Two of these uprights form the column of a toy hydraulic arm. Heights are from the baseboard, and x is measured forward from the swing axis.

- M3 pivots: shoulder at height 105, x = 0; lifting ram at height 59, x = 2.
- Turntable: from 3.5 to 6 mm, with a slot 20.25 mm long.
- Disc below it: from 1 to 3.5 mm, with a slot 10.25 mm long. This upright must turn that disc, but not touch the fixed face at 1 mm.
- A foot plate from 6 to 8.5 mm and a collar from 42.5 to 45 mm tie the pair together. Both are 2.5 mm thick, slide in from the front, and are slotted from the rear to the middle. The collar is 16.5 mm deep and stays in without glue.

With the arm blocked, the ram puts 1,100 N mm on the pair, bending it fore and aft. We need 10,000 a year.

Bending is greatest low down, so the upright tapers from 20 mm wide at the foot to 11 mm at the top, 5.5 mm above the shoulder. It is cut by laser from 2.5 mm plywood.

The foot fills the turntable's slot at full width. Below it a 10 mm tongue goes 2 mm into the lower disc and turns it, ending 0.5 mm above the fixed face.

Slots from the front edge to the middle take foot plate and collar. The foot plate's is 2.5 mm high. The collar's is 2.42 mm, so that it grips dry. That slot is the weak section: 8.45 mm of wood is left behind it, and half the moment gives 550 / (2.5 x 8.45²/6) = 18 N/mm². The collar fills the slot and helps when the arm bears down in front.

Both pivot holes are 3.2 mm. The top corners are rounded by 4.5 mm.

The model, in OpenSCAD:

```openscad
// Column side. Its foot stands in the turntable, where the foot plate, halved in above, holds it down.
//
// Here x runs to the rear from the swing axis, so the front edge is at -x; y is the height above the baseboard.

$fn = 96;

PLY = 2.5;  // laser-grade basswood plywood; it varies by 0.2, and the slots are cut to each batch as measured
FIT = 0.25;  // play of a tab that screws hold in its slot
SLOT = PLY + FIT;
GRIP = 0.08;  // a dry tab is this much larger than its slot, and is pushed in by hand
TIGHT_SLOT = PLY - GRIP;
LEAD_IN = 0.4;  // on the corners of tabs and the mouths of halving slots
PIVOT_HOLE = 3.2;
SLIP_T = 1;
DECK = SLIP_T + 2 * PLY;
KEY_W = 10;  // a tongue of each column side keys the under disc
KEY_L = 2;
COLUMN_BASE_W = 20;
COLUMN_TOP_W = 11;
COLLAR_Z = 42.5;
SHOULDER_Z = 105;
CRADLE_X = -2;  // pivot of the shoulder cylinder
CRADLE_Z = 59;
COLLAR_L = 16.5;
ARM_END = 5.5;
ARM_R = 4.5;

// A bar along x or y whose two ends are tabs, with a lead-in on each corner.
module tongue(length, width) {
    hull() {
        square([length, width - 2 * LEAD_IN], center = true);
        square([length - 2 * LEAD_IN, width], center = true);
    }
}

// A slot for a crossing plate, from an edge at the origin along +x, with a flared mouth.
module halving(depth, width) {
    half = [[-LEAD_IN, width / 2 + LEAD_IN], [0, width / 2 + LEAD_IN], [LEAD_IN, width / 2], [depth, width / 2]];
    polygon(concat([for (p = half) [p[0], -p[1]]], [for (i = [3:-1:0]) half[i]]));
}

top = SHOULDER_Z + ARM_END;

// The tapered column, with its top corners rounded.
module column() {
    hull() {
        translate([-COLUMN_BASE_W / 2, DECK])
            square([COLUMN_BASE_W, SLOT]);
        offset(r = ARM_R) offset(delta = -ARM_R)
            polygon([
                [-COLUMN_BASE_W / 2, DECK], [COLUMN_BASE_W / 2, DECK],
                [COLUMN_BASE_W / 2, DECK + SLOT], [COLUMN_TOP_W / 2, top],
                [-COLUMN_TOP_W / 2, top], [-COLUMN_BASE_W / 2, DECK + SLOT]
            ]);
    }
}

linear_extrude(PLY)
    difference() {
        union() {
            translate([0, DECK])
                tongue(COLUMN_BASE_W, 2 * PLY);
            translate([0, DECK - PLY])
                tongue(KEY_W, 2 * KEY_L);
            column();
        }
        for (s = [[DECK, COLUMN_BASE_W, PLY], [COLLAR_Z, COLLAR_L, TIGHT_SLOT]])
            translate([-s[1] / 2, s[0] + PLY / 2])
                halving(s[1] / 2, s[2]);
        for (p = [[CRADLE_X, CRADLE_Z], [0, SHOULDER_Z]])
            translate(p)
                circle(d = PIVOT_HOLE);
    }
```
